Design the forearm of a welding robot. It rolls ±190° about its own axis and holds a wrist that tilts 130° down and 110° up in its end. A 24 mm torch cable runs along the roll axis and must stay inside the forearm's outline while the wrist is straight; as the wrist tilts, the cable's spare length bows out of the open fork, on a radius of 72 or more.

Datum is the rear face on the roll axis: x forward, y across, z up. The roll drive bolts on there, with a 100 pilot, twelve M5 on 162, a 4 mm dowel 68 below the axis, and a 72 × 8 lip seal in the middle, which runs on a fixed 55 tube that reaches 20 into the forearm.

The tilt axis lies along y at x = 383. The wrist fills y = −65 to 73; its front ring, 132 across, swings into the fork at full downward tilt. Its reducer seats at y = −79 (70 pilot, eight M4 on 80) and its far axle at y = 86 (52 pilot, six M4 on 62). The tilt motor, 60 square and 125 long, lies along y at x = 146, z = −63, and drives a belt at y = −103.5. It hangs on a plate with four M5, which slides 2 mm each way to tighten the belt. Four leads go down from the trough into the belly through a 22 hole; two of them end in plugs on the far cheek, in a holder with two M4. An 8 mm blade sets the zero of the roll, and a 6 mm pin that of the tilt.

The wrist and tool bring 60 N m to the rear face at rest; roll peaks at 100 N m. Spatter; 300 a year.

The cable has to lie in the middle, so the forearm is a trough that opens into a fork, with the reducer and belt on the outer side of one cheek. The fork stays open above, because at full downward tilt the cable bows more than 20 mm above the side walls. I sand-cast it in A356, treated to T6. One core forms the trough and fork, a second the motor's room in the belly.

The fork is 144 mm wide inside, which gives the wrist 3 mm on each side at the tilt axis. Its front ring passes the near cheek by only 2 mm. The cheeks are 11 and 10 mm thick at the tilt axis. Both of their seats are bored in one set-up, because reducer and axle must share one line.

Each cheek has a raised rim round a shallow recess. The reducer sits in the near one, with the belt just outside it, and a cover can close each.

The rear flange is 22 mm thick and 194 across, so it holds the 162 mm screw circle. The dowel gets a radial slot: the pilot centres the forearm and the dowel only sets its angle.

The part in build123d (millimetres):

```python
"""Forearm. The origin lies on the roll axis, 227 behind the rear face: x here is the brief's x plus 227. J4 is the roll axis, J5 the tilt axis."""

import math
from functools import cache
from typing import NamedTuple
from build123d import *

class Skim(NamedTuple):
    """A whole side faced off at level; way points out of the metal, high is the stock on it."""
    what: str
    way: str
    level: float
    high: float


class Cut(NamedTuple):
    """A milled seat, pocket or bore with its floor at level and high of metal over it.
    hollow: the diameter that is open already; mouth: the level of a fit's lead-in chamfer."""
    what: str
    way: str
    level: float
    high: float
    shape: list
    hollow: float = 0
    mouth: float | None = None


class Gland(NamedTuple):
    """A milled face groove for an O-ring, round the place at, in the face at level."""
    what: str
    way: str
    level: float
    at: tuple
    inside: float
    wide: float
    deep: float


class Ramp(NamedTuple):
    """The lead-in for an O-ring, at the mouth of a bore of diameter d in the face at level."""
    what: str
    way: str
    level: float
    at: tuple
    d: float


class Holes(NamedTuple):
    """Like holes that enter at level: "drill", "tap" or "ream". sink: a counterbore (diameter, depth); over: metal above level; tip: the drill's point."""
    what: str
    way: str
    level: float
    at: list
    d: float
    depth: float
    kind: str = "drill"
    sink: tuple | None = None
    over: float = 0
    tip: float | None = None


def circle(d, u=0, v=0):
    """Outlines are circles (u, v, radius), anticlockwise, joined by tangents; a negative radius is hollow."""
    return [(u, v, d / 2)]


def oblong(u0, u1, v0, v1, r):
    return [(u0 + r, v0 + r, r), (u1 - r, v0 + r, r), (u1 - r, v1 - r, r), (u0 + r, v1 - r, r)]


def dowel_slot(u, v):
    """A slot that points at the axis: the pilot centres the piece, and the dowel only clocks it."""
    return [(*polar(end * SLOT_PLAY, math.degrees(math.atan2(v, u)), u, v), SLOT_WIDE / 2) for end in (-1, 1)]


def grown(shape, by):
    return [(u, v, r + by) for u, v, r in shape]


def polar(r, angle, u=0, v=0):
    return u + r * math.cos(math.radians(angle)), v + r * math.sin(math.radians(angle))


def ring(count, d, start=0, u=0, v=0):
    return [polar(d / 2, start + 360 * k / count, u, v) for k in range(count)]


def turned_by(places, angle, u=0, v=0):
    c, s = polar(1, angle)
    return [(u + p[0] * c - p[1] * s, v + p[0] * s + p[1] * c, *p[2:]) for p in places]


DRAFT = 1.5
BLEND = 2.5
STOCK = 3
EDGE = 0.5
DRILL_POINT = 140
PITCH = {3: 0.5, 4: 0.7, 5: 0.8, 6: 1, 8: 1.25, 10: 1.5, 12: 1.75}
TAP_DRILL = {3: 2.5, 4: 3.3, 5: 4.2, 6: 5, 8: 6.8, 10: 8.5, 12: 10.2}
CLEAR = {3: 3.4, 4: 4.5, 5: 5.5, 6: 6.6, 8: 9, 10: 11}
SINK = {4: 8, 5: 10, 6: 11, 8: 14.5, 10: 17.5}
WRIST_DOWEL = 4
GAUGE = 8
GAUGE_PIN = 6
FOREARM_LENGTH = 610
TUBE_D = 55
RAMP_ANGLE = 20
RAMP_LONG = 2
TUBE_SEAL = (TUBE_D, 72, 8)
J4_OUTPUT_SCREWS = ring(12, 162)
J4_PILOT = 100
MARK_ANGLE = 13
MARK_FLAT = 94
FLANGE_R, FLANGE_BACK, FLANGE_FRONT = 97, 227, 249
J4_SEAL_X, J4_DOWEL = FLANGE_BACK + 4, [(0, -68)]
SLOT_WIDE, SLOT_PLAY, SLOT_DEEP = WRIST_DOWEL + 0.02, 0.5, 7  # for the roll drive's dowel
NEAR_FACE, NEAR_FLOOR, NEAR_GAP, FAR_GAP, FAR_FLOOR, FAR_FACE = -102, -79, -68, 76, 86, 98
BEAM_TILT = 13
BEAM_RIM = 4
BEAM_WALL = 13
COVER_OUTLINE = turned_by([(2, 0, 56), (-170, 290, -250), (-282, 6, 52), (-185, 134, 200)], BEAM_TILT)
SCALLOPS = [(53, 0, 0), (-38, 47, 103), (-160, 35, 88), (-284, 53, 92), (-296, -39, -108), (-160, -60, -87), (-38, -54, -81)]  # each cover screw's place; the third figure shapes the cover, and isn't used here
COVER_SCREWS = turned_by([(u, v) for u, v, _ in SCALLOPS], BEAM_TILT)
BEAM = grown(turned_by(COVER_OUTLINE, 0, FOREARM_LENGTH), BEAM_RIM)
TRUNK = [(240, (-75, 83, 48), (-82, 88, -10), (-62, 62, -66)), (334, (-75, 83, 48), (-98, 93, -12), (-92, 88, -106)), (548, (-75, 83, 45), (-98, 93, 35), (-92, 88, -40))]
TROUGH, BELLY_END = [(236, -34), (335, -23), (450, -23)], 440  # x and depth of the torch cable's trough
J5_LUG, KEEL_HOLES = -88, [(260, -88), (279, -101)]  # bolted to the mill through the J5 zero lug and a keel under the belly
J5_LUG_OUTLINE = [(71, -9, 5), (71, 9, 5), (64, 21, -7), (50, 21, 5), (50, -21, 5), (64, -21, -7)]  # blended into the beam's end
BELT_SPAN = 245
BELT_TILT = 15
J5_MOTOR = polar(BELT_SPAN, 180 + BELT_TILT, FOREARM_LENGTH)
MOTOR_ROOM = turned_by(oblong(-36, 36, -33, 33, 8), 0, *J5_MOTOR)
MOTOR_PLATE = [(-24, -24, 8), (48, -20, 8), (48, 24, 8), (-24, 24, 8), (-49, 15, 8), (-49, -9, 8)]
MOTOR_PLATE_SCREWS, TENSION = [(47, -16), (47, 20), (-47, 13), (-47, -7)], 2
LEAD_HOLE = (318, 20)
LEAD_HOLE_D = 22
J5_PILOT = 70
J5_FLANGE = 90
J5_CASE_SCREWS = ring(8, 80, 22.5)
J5_ZERO = [polar(68, BEAM_TILT)]
AXLE_PILOT = 52
AXLE_FLANGE = 72
AXLE_SCREWS = ring(6, 62)
HOLDER_AT = (478, -42)
HOLDER_SCREWS = [(0, -22), (0, 22)]


def clear(what, way, level, at, size, through, grip=None, over=0):
    """Clearance holes through a wall; with grip, counterbored to leave that much under the head."""
    return Holes(what, way, level, at, CLEAR[size], through + 1, sink=grip and (SINK[size], through - grip), over=over)


AT_J5 = (FOREARM_LENGTH, 0)
BEAM_SCREWS = turned_by(COVER_SCREWS, 0, *AT_J5)
FOREARM_HOLES = [Holes("J5 zero pin", "-Y", J5_LUG, turned_by(J5_ZERO, 0, *AT_J5), GAUGE_PIN, NEAR_GAP + 2 - J5_LUG, "ream"), clear("clamping holes", "-Y", -8, KEEL_HOLES, 6, 16)]
FOREARM_CUTS = [
    Skim("near cover face", "-Y", NEAR_FACE, STOCK),
    Cut("J5 reducer seat", "-Y", NEAR_FLOOR, NEAR_FLOOR - NEAR_FACE, circle(J5_FLANGE + 2, *AT_J5)),
    Cut("J5 reducer pilot", "-Y", NEAR_GAP + 2, NEAR_GAP + 2 - NEAR_FLOOR, circle(J5_PILOT, *AT_J5), 0, NEAR_FLOOR),
    Cut("motor plate seat", "-Y", NEAR_FLOOR, NEAR_FLOOR - NEAR_FACE, grown(turned_by(MOTOR_PLATE, 0, *J5_MOTOR), TENSION + 0.5)),
    Holes("near cover screws", "-Y", NEAR_FACE, BEAM_SCREWS, 4, 11, "tap"),
    Holes("J5 case screws", "-Y", NEAR_FLOOR, turned_by(J5_CASE_SCREWS, 0, *AT_J5), 4, 13, "tap"),
    Holes("motor plate screws", "-Y", NEAR_FLOOR, turned_by(MOTOR_PLATE_SCREWS, 0, *J5_MOTOR), 5, 13, "tap"),
    Skim("far cover face", "+Y", FAR_FACE, STOCK),
    Cut("stub axle seat", "+Y", FAR_FLOOR, STOCK, circle(AXLE_FLANGE + 4, *AT_J5)),
    Cut("stub axle pilot", "+Y", FAR_GAP - 2, FAR_FLOOR - FAR_GAP + 2, circle(AXLE_PILOT, *AT_J5), 0, FAR_FLOOR),
    Cut("plug holder seat", "+Y", FAR_FLOOR, STOCK, turned_by(oblong(-28, 28, -31, 31, 11), 0, *HOLDER_AT)),
    Holes("plug holder screws", "+Y", FAR_FLOOR, turned_by(HOLDER_SCREWS, 0, *HOLDER_AT), 4, 12, "tap"),
    Holes("far cover screws", "+Y", FAR_FACE, BEAM_SCREWS, 4, 11, "tap"),
    Holes("stub axle screws", "+Y", FAR_FLOOR, turned_by(AXLE_SCREWS, 0, *AT_J5), 4, 12, "tap"),
    Skim("flange", "-X", FLANGE_BACK, 5),
    Cut("J4 output pilot", "-X", J4_SEAL_X, J4_SEAL_X - FLANGE_BACK, circle(J4_PILOT), 0, FLANGE_BACK),
    Cut("seal seat", "-X", J4_SEAL_X + TUBE_SEAL[2], TUBE_SEAL[2], circle(TUBE_SEAL[1]), 0, J4_SEAL_X),
    Cut("torch cable bore", "-X", FLANGE_FRONT + 3, FLANGE_FRONT + 3 - J4_SEAL_X - TUBE_SEAL[2], circle(TUBE_D + 2)),
    Cut("J4 dowel slot", "-X", FLANGE_BACK + SLOT_DEEP, SLOT_DEEP, dowel_slot(*J4_DOWEL[0])),
    # radial; at zero it lines up with a like groove on the fixed part behind, and an 8 mm blade fits into both; its round corners lie below the blade
    Cut("J4 zero groove", "-X", FLANGE_FRONT, FLANGE_FRONT - FLANGE_BACK, turned_by(oblong(-MARK_FLAT - 18, -MARK_FLAT - 4, -GAUGE / 2, GAUGE / 2, 3), MARK_ANGLE)),
    Holes("J4 output screws, blind", "-X", FLANGE_BACK, J4_OUTPUT_SCREWS[5:] + J4_OUTPUT_SCREWS[:2], 5, 13, "tap"),
    Holes("J4 output screws, through", "-X", FLANGE_BACK, J4_OUTPUT_SCREWS[2:5], 5, 26, "tap"),
    Holes("lead hole", "+Z", -24, [LEAD_HOLE], LEAD_HOLE_D, 22),
]


def toward(way):
    return Vector(*(float(way[0] + "1") * (way[1] == axis) for axis in "XYZ"))


def point(axis, level, u=0, v=0):
    """The point at level on an axis; u and v are the other two coordinates, in the order x, y, z."""
    return Vector(*{"X": (level, u, v), "Y": (u, level, v), "Z": (u, v, level)}[axis[-1]])


def seat(way, level, u=0, v=0, spin=0):
    """A place whose z points the way given."""
    return Location(Plane(point(way, level, u, v), x_dir=point(way, 0, 1, 0), z_dir=toward(way))) * Rot(0, 0, spin)


def arcs(shape):
    """For each circle of an outline: the points where the outline meets it, is half way round it, and leaves it."""
    pairs = zip(shape, shape[1:] + shape[:1])
    normals = [math.degrees(math.atan2(b[1] - a[1], b[0] - a[0]) - math.acos((a[2] - b[2]) / math.dist(a[:2], b[:2]))) for a, b in pairs]
    sweeps = [(normals[k] - normals[k - 1]) % 360 - 360 * (r < 0) for k, (_, _, r) in enumerate(shape)]
    return [[polar(r, normals[k - 1] + sweeps[k] * share, u, v) for share in (0, 0.5, 1)] for k, (u, v, r) in enumerate(shape)]


def outline(axis, level, shape):
    if len(shape) == 1:
        u, v, r = shape[0]
        return Wire([Edge.make_circle(r, Plane(point(axis, level, u, v), x_dir=point(axis, 0, *polar(1, 97)), z_dir=point(axis, 1)))])
    bends = [[point(axis, level, *p) for p in arc] for arc in arcs(shape)]
    return Wire([edge for arc, after in zip(bends, bends[1:] + bends[:1]) for edge in (Edge.make_three_point_arc(*arc), Edge.make_line(arc[2], after[0]))])


def sketch(axis, level, shape):
    return Face(outline(axis, level, shape))


def corners(axis, level, places):
    return Face(Wire.make_polygon([point(axis, level, *p) for p in places]))


def pad(axis, start, end, shape, mode=Mode.ADD):
    """Extrudes an outline along an axis from one level to another."""
    extrude(sketch(axis, start, shape), amount=abs(end - start), dir=point(axis, math.copysign(1, end - start)), mode=mode)


def drafted(axis, parting, ends, shape, radius=0, angle=DRAFT, upper=None):
    """An outline drawn out from the parting to one or two ends, with draft (upper: another one above the parting), and a radius on the ends' edges."""
    lean = lambda level: abs(level - parting) * math.tan(math.radians(upper if upper and level > parting else angle))
    solid = Solid.make_loft([outline(axis, level, grown(shape, -lean(level))) for level in sorted([parting, *ends])], ruled=True)
    rims = [e for e in solid.edges() if any(all(abs((e @ t).dot(point(axis, 1)) - end) < 1e-4 for t in (0, 0.5)) for end in ends)]
    return solid.fillet(radius, rims) if radius else solid


def drill_depth(holes):
    """How deep the drill's full diameter goes: past the thread or the reamed length."""
    return holes.depth + {"drill": 0, "ream": 1}.get(holes.kind, 2 * PITCH.get(holes.d, 0))


def drill_size(holes):
    return TAP_DRILL[holes.d] if holes.kind == "tap" else holes.d - 0.2 * (holes.kind == "ream")


def cutters(feature):
    """The room that a feature's tools sweep."""
    way, out = feature.way, toward(feature.way)
    if isinstance(feature, Holes):
        r, core, deep, top = feature.d / 2, drill_size(feature) / 2, drill_depth(feature), feature.over + 0.5
        profile = [(0, top), *([(feature.sink[0] / 2, top), (feature.sink[0] / 2, -feature.sink[1]), (r, -feature.sink[1])] if feature.sink else [(r, top)])]
        profile += [(r, -feature.depth), *[(core, -feature.depth), (core, -deep)] * (core < r), (0, -deep - core / math.tan(math.radians((feature.tip or DRILL_POINT) / 2)))]
        tool = Solid.revolve(corners("Y", 0, profile), 360, Axis.Z)
        return [tool.moved(seat(way, feature.level, *p, spin=7)) for p in feature.at]
    if isinstance(feature, Gland):
        profile = [(feature.inside / 2 + r, z) for r, z in ((0, 0.5), (0, -feature.deep), (feature.wide, -feature.deep), (feature.wide, 0.5))]
        return [Solid.revolve(corners("Y", 0, profile), 360, Axis.Z).moved(seat(way, feature.level, *feature.at, 97))]
    if isinstance(feature, Ramp):
        r, flare = feature.d / 2, math.tan(math.radians(RAMP_ANGLE))
        profile = [(0, -RAMP_LONG - 1), (r - flare, -RAMP_LONG - 1), (r + flare * (RAMP_LONG + 0.5), 0.5), (0, 0.5)]
        return [Solid.revolve(corners("Y", 0, profile), 360, Axis.Z).moved(seat(way, feature.level, *feature.at, 97))]
    shape = circle(2000) if isinstance(feature, Skim) else feature.shape
    if isinstance(feature, Cut) and feature.mouth is not None:
        (u, v, r), mouth = shape[0], abs(feature.mouth - feature.level)
        profile = [(0, 0), (r, 0), (r, mouth - EDGE), (r + EDGE + 0.3, mouth + 0.3), (0, mouth + 0.3)]
        return [Solid.revolve(corners("Y", 0, profile), 360, Axis.Z).moved(seat(way, feature.level, u, v, 97))]
    return [Solid.extrude(sketch(way, feature.level, shape), out * (feature.high + 0.5))]


def machine(features, frame=Location()):
    """Cuts the features; frame turns those that lie at an angle to the piece's axes."""
    for feature in features:
        add([cutter.moved(frame) for cutter in cutters(feature)], mode=Mode.SUBTRACT)


def rod(way, start, end, d, u=0, v=0):
    return Solid.extrude(sketch(way, start, circle(d, u, v)), point(way, end - start))


def blend(body, radius=BLEND):
    """Rounds the root of what was added last."""
    fillet(body.edges(Select.NEW), radius)


def cored(body, cores):
    with BuildPart() as casting:
        add(body)
        add(cores, mode=Mode.SUBTRACT)
    return casting.part


@cache
def forearm_flange():
    with BuildPart() as flange:
        add(rod("X", FLANGE_BACK - 10, FLANGE_FRONT + 10, 2 * FLANGE_R))
        add(drafted("Y", 0, [-FLANGE_R - 2, FLANGE_R + 2], oblong(FLANGE_BACK - 5, FLANGE_FRONT + 1, -120, 120, 6), angle=1.2), mode=Mode.INTERSECT)
        fillet([e for e in flange.edges() if e.center().X > FLANGE_FRONT - 4 and e.geom_type != GeomType.LINE], 3)
        y, z = polar(FLANGE_R + 7, 180 + MARK_ANGLE)
        add(drafted("Y", 0, [y], oblong(FLANGE_BACK - 4, FLANGE_FRONT - 1, z - 11, z + 11, 5)))  # zero mark
        blend(flange)
    return flange.part


@cache
def forearm_body():
    sections = [Wire.make_polygon([(x, top[0], top[2]), (x, 0, top[2] + 3), (x, top[1], top[2]), (x, mid[1], mid[2]), (x, low[1], low[2]), (x, 0, low[2] - 3), (x, low[0], low[2]), (x, mid[0], mid[2])])
                for x, top, mid, low in TRUNK]
    with BuildPart() as body:
        add(Solid.make_loft(sections, ruled=True))
        knee, top, _, low = TRUNK[1]
        for (*sides, z), radius in ((low, 8), (top, 3)):  # the trunk's long edges are rounded
            fillet([e for e in body.edges() if abs((e % 0).X) > 0.5 and any(e.distance_to((knee, y, z)) < 0.01 for y in sides)], radius)
        add(drafted("Y", 0, [NEAR_FACE - STOCK, FAR_FACE + STOCK], grown(BEAM, 1), angle=1.2))
        add(drafted("Y", 0, [J5_LUG], turned_by(J5_LUG_OUTLINE, BEAM_TILT, *AT_J5), 2))  # J5 zero mark
        add(drafted("Y", 0, [-8, 8], [(*KEEL_HOLES[0], 8), (*KEEL_HOLES[1], 8), (322, -96, 8), (256, -62, 8)], 2))  # keel
        add(forearm_flange())
        add(drafted("Y", NEAR_FACE - STOCK - 1, [NEAR_FLOOR - STOCK], grown(BEAM, -BEAM_WALL - 1.5), 3), mode=Mode.SUBTRACT)
        add(drafted("Y", FAR_FACE + STOCK + 1, [FAR_FLOOR + STOCK], grown(BEAM, -BEAM_WALL - 1.5), 3), mode=Mode.SUBTRACT)
    return body.part


@cache
def forearm_cores():
    """One core opens the trough and the fork, another the motor's room in the belly."""
    with BuildPart() as fork:
        add(Solid.make_loft([outline("X", x, oblong(NEAR_GAP, FAR_GAP, z, 160, 42)) for x, z in TROUGH], ruled=True))
        pad("Y", NEAR_GAP, FAR_GAP, oblong(BELLY_END, 760, -190, 160, 6))
        add(drafted("Y", 0, [NEAR_GAP - 2, FAR_GAP + 2], oblong(225, 725, -150, 80, 8)), mode=Mode.INTERSECT)
        add(forearm_flange(), mode=Mode.SUBTRACT)
    with BuildPart() as room:
        add(drafted("Y", 0, [-120, 120], grown(MOTOR_ROOM, 1), angle=1.05))
        add(drafted("Y", 0, [-62, 119], [(318, -62, 23), (350, -62, 24)], 4, 1.05))
    return [fork.part, room.part]


with BuildPart() as forearm:
    add(cored(forearm_body(), forearm_cores()))
    machine(FOREARM_HOLES + FOREARM_CUTS)

result = forearm.part
```
